We need a foot for a 35 kg kitchen machine that weighs 50 kg when full. It stands on four of them, unbolted, on a worktop that is often wet and greasy, and it must neither slide nor scratch.

Each foot fits under a flat 4 mm steel plate with an M4 tapped hole. The plate's underside is 10 mm above the worktop. Folded skirts stand 23.5 mm from the hole's axis on two sides. The fastening is chosen: an M4 x 10 pan-head screw, its head 8 mm across and 3.1 mm high, with a washer 9 mm across and 0.8 mm thick, and a steel sleeve 6 mm outside and 4 mm long, on which the screw tightens. The head must never touch the worktop. That makes 8,000 feet a year.

Nitrile rubber grips the worktop and stands up to animal fat. The foot is compression moulded, parted at its top face, so its outside tapers away from there, from 22 mm at the top to 20 mm at the bottom.

A recess from below, 11 to 12 mm wide, takes washer and screw head. Above it a web of 4.5 mm is left, with a 6 mm hole for the sleeve. The sleeve is 4 mm long, so the screw squeezes the rubber by 0.5 mm and then stops hard on steel. It can be tightened fully without crushing the foot.

The screw's head ends 10 - 4 - 0.8 - 3.1 = 2.1 mm above the worktop. The lower outer edge is rounded to 2 mm.

The model, in FreeCAD:

```python
"""Foot."""

import FreeCAD as App
import Part
from FreeCAD import Vector

FOOT_D = 22
FOOT_H = 10
FOOT_WEB = 4.5
SLEEVE_D = 6


def turned(*outline):
    """A solid of revolution about z from (diameter, z) corners."""
    points = [Vector(d / 2, 0, z) for d, z in outline]
    profile = Part.Face(Part.makePolygon(points + points[:1]))
    return profile.revolve(Vector(0, 0, 0), Vector(0, 0, 1), 360)


recess = FOOT_H - FOOT_WEB
foot = turned((12, 0), (FOOT_D - 2, 0), (FOOT_D, FOOT_H), (SLEEVE_D, FOOT_H), (SLEEVE_D, recess), (11, recess))
bottom = min(foot.Faces, key=lambda f: f.CenterOfMass.z)
rim = max(bottom.Edges, key=lambda e: e.Length)
result = foot.makeFillet(2, [rim])
Part.show(result)
```
